We need a steering fin for an underwater vehicle that runs at up to 8 knots. The same fin should serve as bow plane, stern plane and rudder, on either side. That makes six per vehicle and 24 a year.

The root plane is the datum. A steel tang of 20 mm stands out of it by 110 mm and turns the fin by ±25°. It has 6 mm cross holes at 60 and 95 mm, square to the fin's chord, for pins 30 mm long. A fixed stub inboard of the root will copy your root section. The tip may reach 270 mm from the root.

Design for 400 N sideways at mid-span. The drive can hold 20 N m per fin, so keep the water's force close to the tang's axis, even when the fin stalls. It works in seawater and meets ropes and quays.

One blade can serve six places only if it is symmetric, so its section is the same on both faces, 20% thick. That thickness also houses the tang: the wall over the bore is about 9 mm at the root and 6 mm at its blind end.

The blade is 211 mm long, with chords of 186 and 138 mm. The trailing edge is straight, 126 mm behind the tang's axis, and the leading edge sweeps back. Mid-chord is then 45 mm behind the axis on average. Even if the force moves there in a stall, the torque is 400 x 0.045 = 18 N m.

Acetal doesn't corrode, takes knocks and mills cleanly. Root and tip are joined by straight lines, so a cutter follows each flank in one set-up. The trailing edge keeps a 2 mm land, so that it doesn't chip.

Two cross pins carry the torque. They press on the plastic with about 12 MPa.

CAD program (build123d, mm):

```python
"""Fin. All six fins are this blade; its root is z = 0."""

import functools
import math
from collections import namedtuple
from build123d import *

ROOT_CHORD, TIP_CHORD, SPAN, TRAILING_EDGE, FOIL, FOIL_LAND = 186, 138, 211, 126, 0.2, 2
TANG_D = 20
TANG_LENGTH = 110
TANG_PINS = (60, 95)
FIN_PIN = (6, 30)
Bore = namedtuple("Bore", "at d depth tap thread pitch sink ream flat", defaults=(0, 0, 0, 0, 0, False))  # at: the mouth, with z out of the work
FLIP = Rot(180, 0, 0)


def cos(degrees):
    return math.cos(math.radians(degrees))


def place(origin, z_dir, x_dir=None):
    return Plane(origin=origin, x_dir=x_dir, z_dir=z_dir).location


def lift(z):
    return Pos(0, 0, z)


def plain(at, d, depth, flat=False):
    return Bore(at, d, depth, flat=flat)


def reamed(at, d, depth):
    return Bore(at, round(d - (0.2 if d < 13 else 0.5), 1), depth + 1, ream=d)


def outline(points):
    """A face through (x, y) points; (x, y, r) is reached by an arc of radius r, which bulges to the left if r is positive."""
    with BuildSketch() as face:
        with BuildLine():
            for a, b in zip(points, [*points[1:], points[0]]):
                if math.dist(a[:2], b[:2]) > 1e-6:
                    RadiusArc(a[:2], b[:2], b[2]) if len(b) > 2 else Line(a[:2], b[:2])
        make_face()
    return face.sketch.face()


def turned(points, mode=Mode.ADD):
    """Revolves (r, z) points about z."""
    revolve(Plane.XZ * outline(points), Axis.Z, mode=mode)


@functools.cache
def cutter(d, depth, tap, thread, pitch, sink, ream, flat):
    mouth = (tap or ream or d) / 2
    points = [(0, 2), (sink / 2 + 2, 2), (mouth, mouth - sink / 2)] if sink else [(0, 2), (mouth, 2)]
    if tap or ream:
        points += [(mouth, -(thread or depth)), (d / 2, -(thread or depth))]
    with BuildPart() as tool:
        turned(points + [(d / 2, -depth), (0, -depth - (0 if flat else 0.3 * d))])
    return tool.part


def drill(piece, bores):
    """Cuts the holes, and keeps their list and the blank with the piece."""
    blank = piece.part
    add([b.at * cutter(*b[1:]) for b in bores], mode=Mode.SUBTRACT)
    piece.part.blank, piece.part.bores = blank, bores


STARBOARD = (0, 1, 0)


def foil_point(share, chord):
    """A point of the NACA 00xx section at this share of the chord, with the tang's axis at x = 0 and a land on the trailing edge."""
    half = 5 * FOIL * chord * (0.2969 * math.sqrt(share) - 0.126 * share - 0.3516 * share**2 + 0.2843 * share**3 - 0.1036 * share**4)
    return TRAILING_EDGE - chord * (1 - share), half + FOIL_LAND / 2 * share


def foil(chord):
    upper = [foil_point((1 - cos(180 * k / 20)) / 2, chord) for k in range(21)]
    points = [*reversed(upper), *((x, -y) for x, y in upper[1:])]
    with BuildSketch() as section:
        with BuildLine():
            Spline(points)
            Line(points[-1], points[0])
        make_face()
    return section.sketch.face()


with BuildPart() as fin:
    loft([foil(ROOT_CHORD), lift(SPAN) * foil(TIP_CHORD)], ruled=True)
    drill(fin, [reamed(FLIP, TANG_D, TANG_LENGTH + 2), *(plain(place((0, 19, z), STARBOARD), FIN_PIN[0], 39) for z in TANG_PINS)])

result = fin.part
```
